Low-voltage coil for one limb of a 500 kVA transformer; 1,500 a year. It gives 231 V at 722 A, 50 Hz, and must survive 18 kA for 2 s. Resistive loss: at most 700 W at 75 °C.

The core has 334 cm² of net iron and may reach 1.6 T. Measured from the limb's centre, the coil goes on an insulating former 160 wide that reaches from y = −129 to +137, with corners of 52. The high-voltage coil round it is 320 high; its opening is 234 wide and runs from y = −166 to +174, plus a crown of 8 that clears the outer bar. Keep at least 11 clear to it. Height between supports is 350, with at least 4 of insulation at each end. Yokes cover the coil above and below up to y = ±124.

Copper bars, 50 × 8, are joined to the first and last turn over the full height. It is cooled by oil that moves by itself.

At 1.6 T the core needs 231 / (4.44 × 50 × 0.0334 × 1.6) = 19.5 turns, so 20, which brings it to 1.56 T.

I wind copper foil as wide as the coil is high, one turn to a layer, with resin-dotted paper between. The current can then spread along the height to match the outer coil, which keeps end thrust low. Foil of 340 × 0.9 has 306 mm², or 2.4 A/mm². The mean turn is 0.84 m, so the loss is about 610 W. A 2 s short adds some 44 K.

The coil is 25 thick. That leaves 12 to the outer coil and 5 at each end. Halfway through its thickness a 4.2 duct runs round both ends, mostly beyond the yokes, so that oil can rise. The long flanks stay solid. Baking bonds the turns into one body.

CAD program (FreeCAD, mm):

```python
"""LV winding."""

import FreeCAD as App
import Part
from FreeCAD import Vector

PACKETS = ((150, 84), (140, 98), (120, 111), (100, 118), (70, 124))
LIMB_PITCH = 314
CORE_W, CORE_Y = PACKETS[0][0], PACKETS[-1][1]
EYE_PLAY = 3
EYE_W, EYE_L, EYE_R = CORE_W + 2 * EYE_PLAY, 2 * (CORE_Y + EYE_PLAY), 50
DUCT = 4.2
DUCT_FROM = 70
LV_BUILD = (2, 27)
LV_DUCT = 12.5
LV_H = 340
BAR_T = 8


def coil_outline(out, bars, high):
    """So far outside the eye. The whole LV end stands out by the start bar."""
    half, end, radius = EYE_W / 2 + out, EYE_L / 2 + out, EYE_R + out
    block = Part.makeBox(2 * half, 2 * end + bars * BAR_T, high, Vector(-half, -end, -high / 2))
    corners = [e for e in block.Edges if e.BoundBox.ZLength > high / 2]
    return block.makeFillet(radius, corners)


def oval(build, bars, high):
    """A shell round the eye; on the LV side it stands out by the lead bars that lie under it."""
    return coil_outline(build[1], bars, high).cut(coil_outline(build[0], bars, high))


build = LV_BUILD
high = LV_H
bars = 1
duct = LV_DUCT

shell = oval(build, bars, high)
middle = Part.makeBox(LIMB_PITCH, 2 * DUCT_FROM, high, Vector(-LIMB_PITCH / 2, -DUCT_FROM, -high / 2))
ducts = oval((duct, duct + DUCT), bars, high).cut(middle)

result = shell.cut(ducts).removeSplitter()
Part.show(result)
```
